Design the removable back of a bench-top laboratory machine. Behind it are boards, battery, fans and hose joints, so a technician takes it off at most visits. 200 are needed a year.

Datum: x from the machine's middle, z up from the bench. The panel lies against lips whose rear faces are at y = 218. These carry M4 nuts at x = ±160 and ±480, at z = 29 and z = 340. The side covers stand 1,180 mm apart. The floor's underside is at z = 11, and the hood's top overhangs at z = 362.

Two 80 mm fans blow out at x = ±70, z = 186, 3 mm ahead of the panel. Each has an open ring of 76 outside and 32 inside. A warm circuit board, centred at x = 402, ends at z = 248.

At z = 70 sit a supply socket with an 8 mm thread (x = 190), a snap-in switch for a 19.2 x 12.9 opening (x = 238) and a USB type B socket (x = 453) with M3 screws 29 mm apart.

A flat sheet of 2 mm steel, laser-cut and powder coated, does the job; the lips behind it give the stiffness, so it needs no folds. It is 1,179 mm wide, which leaves 0.5 mm to each side cover, and runs from z = 11 to 352, clear of the hood's overhang. Eight 4.5 mm holes match the nuts. A technician undoes those screws, tips the panel back and unplugs three leads from the boards, those of the supply socket, the switch and the USB socket, before lifting it away.

Each fan faces 18 slots of 36 x 5 mm in two columns. Their open area is about 3,140 mm², against π/4 x (76² - 32²) = 3,730 for the fan's ring, though some of the slots lie over its hub and corners. They are too narrow for a finger. The same field is repeated at x = 402, z = 280, just above the warm board, where the heat rises.

The sockets and the switch have plain cut-outs in one row at z = 70: 8.2 mm round, 19.2 x 12.9, and 13 x 12 with two 3.4 mm holes.

The part in FreeCAD (millimetres):

```python
"""Rear panel. Slotted for the two fans and for the boards."""

import FreeCAD as App
import Part
from FreeCAD import Vector

BACK = (0, 1, 0)
SIDES = (-1, 1)
CLEAR = {3: 3.4, 4: 4.5, 5: 5.5}  # ISO 273, medium
LENGTH = 1200
REAR = 220
HOUSING_Z = 352
FLOOR_Z = 11
WALL_T = 2
COVER_T = 10
SIDE_X = LENGTH / 2 - COVER_T
BACK_Y = REAR - WALL_T
REAR_FIXINGS = [(x, BACK_Y, z) for z in (29, HOUSING_Z - 12) for x in (-480, -160, 160, 480)]
GRILLE_Z = 186
FANS_X = (-70, 70)
MAIN_X = 402
JACK_AT, ROCKER_AT, USB_AT = (190, REAR, 70), (238, REAR, 70), (453, REAR, 70)
USB_HOLES = [(USB_AT[0] + s * 14.5, REAR, USB_AT[2]) for s in SIDES]


def bore(points, way, d, depth, lift=0):
    """Round holes, sunk from a face that looks along way."""
    way = Vector(*way)
    return [Part.makeCylinder(d / 2, depth, Vector(*p) + way * lift, -way) for p in points]


def plate(x, z, width, height):
    """A block as thick as the wall, centred on (x, z)."""
    return Part.makeBox(width, WALL_T, height, Vector(x - width / 2, BACK_Y, z - height / 2))


def slot(x, z, length, width):
    """A slot through the wall, along x and centred on (x, z)."""
    r = width / 2
    h = length / 2 - r
    a, b = Vector(x - h, REAR, z - r), Vector(x + h, REAR, z - r)
    c, d = Vector(x + h, REAR, z + r), Vector(x - h, REAR, z + r)
    wire = Part.Wire([
        Part.LineSegment(a, b).toShape(),
        Part.Arc(b, Vector(x + h + r, REAR, z), c).toShape(),
        Part.LineSegment(c, d).toShape(),
        Part.Arc(d, Vector(x - h - r, REAR, z), a).toShape(),
    ])
    return Part.Face(wire).extrude(Vector(0, -WALL_T, 0))


def rear_vents():
    centres = [(x, GRILLE_Z) for x in FANS_X] + [(MAIN_X, 280)]
    return [
        slot(x + dx, z + 8 * row, 36, 5)
        for x, z in centres
        for dx in (-20, 20)
        for row in range(-4, 5)
    ]


panel = plate(0, (FLOOR_Z + HOUSING_Z) / 2, 2 * SIDE_X - 1, HOUSING_Z - FLOOR_Z)
rocker = plate(ROCKER_AT[0], ROCKER_AT[2], 19.2, 12.9)
usb = plate(USB_AT[0], USB_AT[2], 13, 12)  # USB type B
usb = usb.makeFillet(1, [e for e in usb.Edges if abs(e.Length - WALL_T) < 1e-6])

cuts = [rocker, usb]
cuts += rear_vents()
cuts += bore(REAR_FIXINGS, BACK, CLEAR[4], WALL_T, lift=WALL_T)
cuts += bore(USB_HOLES, BACK, CLEAR[3], WALL_T)
cuts += bore([JACK_AT], BACK, 8.2, WALL_T)

result = panel.cut(cuts)
Part.show(result)
```
